Guide rollers keep a cleaning robot on the edge of a solar module. Each hangs, directly or on a swinging arm, from an upright 8 mm shoulder screw with an M6 thread 11 mm long. Design the piece that holds this screw on the robot's side plate.

With x outward from the plate: the screw's axis is at x = 10.5 mm, and it enters from below. A 12 mm ring or a 16 mm wide arm bears on the underside, which must be square to the axis. The plate has two 4.5 mm holes side by side, 8 mm either way from the axis and 10 mm above the underside; M4 screws reach 9 mm through it. An electronics box stands at x = 20.5 mm.

When the robot runs into its end stop, the roller takes 135 N along the plate, up to 55 mm below the M4 screws. Four a robot makes 800 a year. Dust, sun, some rain.

The box leaves 20.5 mm, so I take 20 mm square 6061 bar and saw off 26 mm. Its drawn faces are flat enough to seat on the plate and to carry ring or arm, so nothing is milled. Two set-ups tap it; then it is tumbled and anodised.

The M6 thread runs through from top to bottom. It sits 0.5 mm off the middle of the bar, which puts the axis at 10.5 mm. The two M4 threads enter from the plate's side at half height, 8 mm to either side. That leaves 3 mm of metal to the M6 thread and 3 mm to the block's ends.

At the stop, 135 N at 55 mm gives 7.4 N m in the plane of the plate. The screws are 16 mm apart, so each takes about 460 N across, or 53 MPa on an M4 screw's stress area. Since the M6 thread goes right through and the M4 threads lie at half height, a block fits either way up.

The M4 threads are blind: drilled 14 mm deep from the plate's side and tapped 11 mm, 2 mm more than the screws reach. Right through, they would let a block fit back to front too, and then the axis would stand at 9.5 mm, 1 mm too near the plate. Now the screws enter on one side only.

The model, in build123d:

```python
"""Roller block. x = 0 is its middle, so the side plate lies at x = -10; z = 0 is the underside."""

from build123d import *

UPPER, LOWER = SIDES = 1, -1
MODULE_WIDTH = 545
EDGE_X = MODULE_WIDTH / 2
PLATE_T = 5
OUTER_X = 279
OUTER_FACE = OUTER_X + PLATE_T
ROLLER_D = 44
ROLLER_X = EDGE_X + ROLLER_D / 2
ROLLER_BLOCK, ROLLER_SCREW_Y = (20, 26, 20), 8
TAPPED, DRILLED = 11, 14  # M4, blind from the plate's side, so that a block can't go on back to front
BOTTOM = (Align.CENTER, Align.CENTER, Align.MIN)

with BuildPart() as block:
    Box(*ROLLER_BLOCK, align=BOTTOM)
    with Locations((ROLLER_X - OUTER_FACE - ROLLER_BLOCK[0] / 2, 0)):
        Hole(3)
    with Locations(*[(-ROLLER_BLOCK[0] / 2, s * ROLLER_SCREW_Y, ROLLER_BLOCK[2] / 2) for s in SIDES]):
        Cylinder(2, TAPPED, rotation=(0, 90, 0), align=BOTTOM, mode=Mode.SUBTRACT)
        Cylinder(1.65, DRILLED, rotation=(0, 90, 0), align=BOTTOM, mode=Mode.SUBTRACT)  # the drill's point is left out

result = block.part
```
